Water should meet a smooth front on each of a survey boat's two thrusters, and the motor cable has to leave there. 60 covers are needed a year. Datum: thruster axis, z aft, x up, in mm.
- The cover closes a 42 diameter hub face at z -16, which has a central 16.3 bore.
- A shaft turns in that bore. Its end is at z -13.5 and may move 0.15 forward.
- Two M3 x 20 cap screws at y ±14.5 pass through the hub into threads that start at z -3. They need 4 of engagement.
- A 6 mm cable runs forward at x 11.5 and starts to bend upward at z -56. Leave it straight until then.
- Weed must find no step to catch on.
- Fresh and salt water, with knocks from floating debris.

I shape this as a solid rounded cone, printed in PA12 powder. A solid body takes knocks, does not corrode and has no hollow inside to fill with sand.

The curve starts square to the axis at z -40 and meets the hub tangentially at its 42 mm diameter, so no step is left there for weed. The tip stays 16 mm behind the cable's bend.

A 16 mm pilot on the back enters the 16.3 mm bore and centres the cover. It stops at z -14.5, which leaves 1 mm to the shaft end, or 0.85 mm with the shaft fully forward.

The cable hole is 6.6 mm and runs straight through at x 11.5. The screw heads seat at z -19, in 6.2 mm pockets below the curved surface. From there a 20 mm screw reaches z 1, giving the required 4 mm of thread, with 3 mm of nylon under each head.

Left open, each pocket would be a 6.2 mm hole in the front, at least 5 mm deep above the screw head, with a rim that weed can catch on. So once the screws are tight, both pockets are filled flush with neutral-cure silicone, which can be dug out again to reach the screws. It gets a day to form a firm skin before the boat goes into the water.

CAD program (CadQuery, mm):

```python
"""Nose cone."""

import cadquery as cq

PLAY = 0.3  # all round the cable
HUB_R = 21
GUARD_FRONT = -16
NOSE_TIP = -40
TUBE_SHOULDER = 16
NOSE_SCREW_Y, NOSE_SCREW_Z, LEAD_X, LEAD_D = 14.5, -19, 11.5, 6
CLEAR = {3: 3.4, 4: 4.5, 5: 5.5, 6: 6.6}  # clearance holes by screw size
NOSE_SCREWS = [(0, -NOSE_SCREW_Y), (0, NOSE_SCREW_Y)]

nose = (
    cq.Workplane("XZ")
    .moveTo(0, NOSE_TIP)
    .spline(
        [(HUB_R - 6, NOSE_TIP + 9), (HUB_R, GUARD_FRONT)],
        tangents=[(1, 0), (0, 1)],
        includeCurrent=True,
    )
    .lineTo(TUBE_SHOULDER / 2, GUARD_FRONT)
    .lineTo(TUBE_SHOULDER / 2, GUARD_FRONT + 1)
    .lineTo(TUBE_SHOULDER / 2 - 0.5, GUARD_FRONT + 1.5)
    .lineTo(0, GUARD_FRONT + 1.5)
    .close()
    .revolve(360, (0, 0), (0, 1))
)
nose = (
    nose.copyWorkplane(cq.Workplane("XY"))
    .pushPoints([(LEAD_X, 0)])
    .hole(LEAD_D + 2 * PLAY)
)
nose = (
    nose.copyWorkplane(cq.Workplane("XY"))
    .pushPoints(NOSE_SCREWS)
    .hole(CLEAR[3])
)
nose = (
    nose.copyWorkplane(cq.Workplane("XY", origin=(0, 0, NOSE_SCREW_Z)))
    .pushPoints(NOSE_SCREWS)
    .circle(3.1)
    .cutBlind(NOSE_TIP)  # filled flush with silicone once the screws are tight
)

result = nose
```
